We need a closing plate for the underside of a benchtop plate washer, 1,500 a year and at most 0.8 kg each.

The chassis is 360 mm wide, with 368 mm clear between its front and rear flanges. Along each side a lip reaches 32 mm inward, 2 mm above the flanges' lower edges; the plate lies against these lips. Motors inside end 10 mm above the same edges.

Positions are from the middle of the chassis's front face. Four rubber feet on M4 screws, each carrying about 15 N, sit at x ±159, y 22 and 350; the screws go up into nuts in the lips. With the plate on, two M4 screws with 7.6 mm heads must still go in from below at x 30.5 and 140.5, y 11. A third, at x 22, y 318, can shift 2 mm either way along y and is only turned, with a 2.5 mm key. Drops of salt buffer may land on the inside.

The chassis already offers a lip along each side, so a flat plate is enough. It is laser cut from 2 mm aluminium 5052-H32 and powder coated against salt. At 356 x 367 mm it weighs 0.131 m² x 2 mm x 2.68 = 0.70 kg; 1.2 mm steel would come to 1.2 kg, over the limit.

The 2 mm thickness fills the step below the lips, so the plate ends flush with the flanges and stays 8 mm from the motors. It has 0.5 mm of play at front and rear. The four foot screws pass through 4.5 mm holes and hold the plate as well, so it needs no others.

Three 10 mm holes give access. A 7.6 mm head passes with 1.2 mm to spare all round. At the shifting screw the key's corners reach 2 + 1.44 = 3.44 mm from the middle, inside the hole's 5 mm radius.

The part in OpenSCAD (millimetres):

```openscad
// Bottom plate. x and y start at the middle of the chassis's front face;
// z = 0 is the ground under the feet, 10 below the flanges' lower edges.

$fn = 96;

CLEAR = 4.5;  // clearance holes, M4
T = 2;
WIDTH = 360;
DEPTH = 372;
FOOT_H = 10;
FEET = [for (x = [-159, 159], y = [22, DEPTH - 22]) [x, y]];
CONSOLE_X = [-12, 183];
CONSOLE_MID = (CONSOLE_X[0] + CONSOLE_X[1]) / 2;
CONSOLE_BOSSES = [for (x = [-55, 55]) [CONSOLE_MID + x, 11]];
BELT_X = 22;
PULLEY_Y = 128;
CENTRES = 190;
IDLER_Y = PULLEY_Y + CENTRES;
CORNER_R = 3;
ACCESS_D = 10;

module holes(points, d) {
    for (p = points)
        translate(p) circle(d = d);
}

module outline() {
    offset(r = CORNER_R) offset(delta = -CORNER_R)
        translate([-WIDTH / 2 + T, T + 0.5])
            square([WIDTH - 2 * T, DEPTH - 2 * T - 1]);
}

translate([0, 0, FOOT_H])
    linear_extrude(T)
        difference() {
            outline();
            holes([each CONSOLE_BOSSES, [BELT_X, IDLER_Y]], ACCESS_D);  // ways to the two fixed M4 screws and the shifting one
            holes(FEET, CLEAR);  // foot screws
        }
```
